- Fixes one end of a boom to its pivot spindle, so that the spindle turns with the boom.
- Spindle: Ø35 mm, running through two such bosses.
- The boss sits in the boom's side plate, whose faces are 70 and 80 mm from the boom's middle plane. The plate's hole is cut to suit.
- The turret's cheek stands 84 mm from the middle plane and must not be touched.
- The boom's tube begins 35 mm ahead of the spindle axis.
- Between the side plates the boss can be reached from above.
- Worst load: 15 kN from the bearing, whose balls run 114 mm from the middle plane.
- Sixty booms a year, so 120 bosses. Outdoors.

A 10 mm side plate alone is too short a seat for a spindle loaded outside it. The boss lengthens it to 40 mm. The mean pressure is then 15,000 / (35 × 39) = 11 MPa.

It is turned from S355, which welds readily to the plate. The outside diameter is 55 mm: a 10 mm wall, and 7.5 mm short of the boom's tube. The outer face stands 2 mm proud of the plate, at 82 mm. That leaves 2 mm to the cheek and keeps the spindle's overhang to 33 mm, counted from the end of the bore's 1 mm relief, where it bends with 15,000 × 33 / 4,209 = 118 MPa.

An M8 set screw locks the spindle. It sits 14 mm from the inner end, inside the side plate, where a key reaches it from above.

Welding would pull two finished bores out of line, so the bosses are bored to 35 mm afterwards, in the boom. The outer end is relieved to lead the spindle in.

CAD program (CadQuery, mm):

```python
"""Pivot boss. z = 0 is its outer face, 82 mm from the boom's middle plane; z runs inward along the spindle's axis, and y points up."""

import cadquery as cq

LEAD_IN = 1
SHAFT_D = 35
BOSS_D = 55
BOSS_L = 40
BOSS_SCREW = 14

boss = (
    cq.Workplane("XZ")
    .polyline([
        (SHAFT_D / 2 + 1, 0),
        (BOSS_D / 2 - LEAD_IN, 0),
        (BOSS_D / 2, LEAD_IN),
        (BOSS_D / 2, BOSS_L),
        (SHAFT_D / 2, BOSS_L),
        (SHAFT_D / 2, 1),
    ])
    .close()
    .revolve(360, (0, 0), (0, 1))
)

screw_hole = (
    cq.Workplane("XZ")
    .center(0, BOSS_L - BOSS_SCREW)
    .circle(8 / 2)
    .extrude(-BOSS_D)
)

result = boss.cut(screw_hole)
```
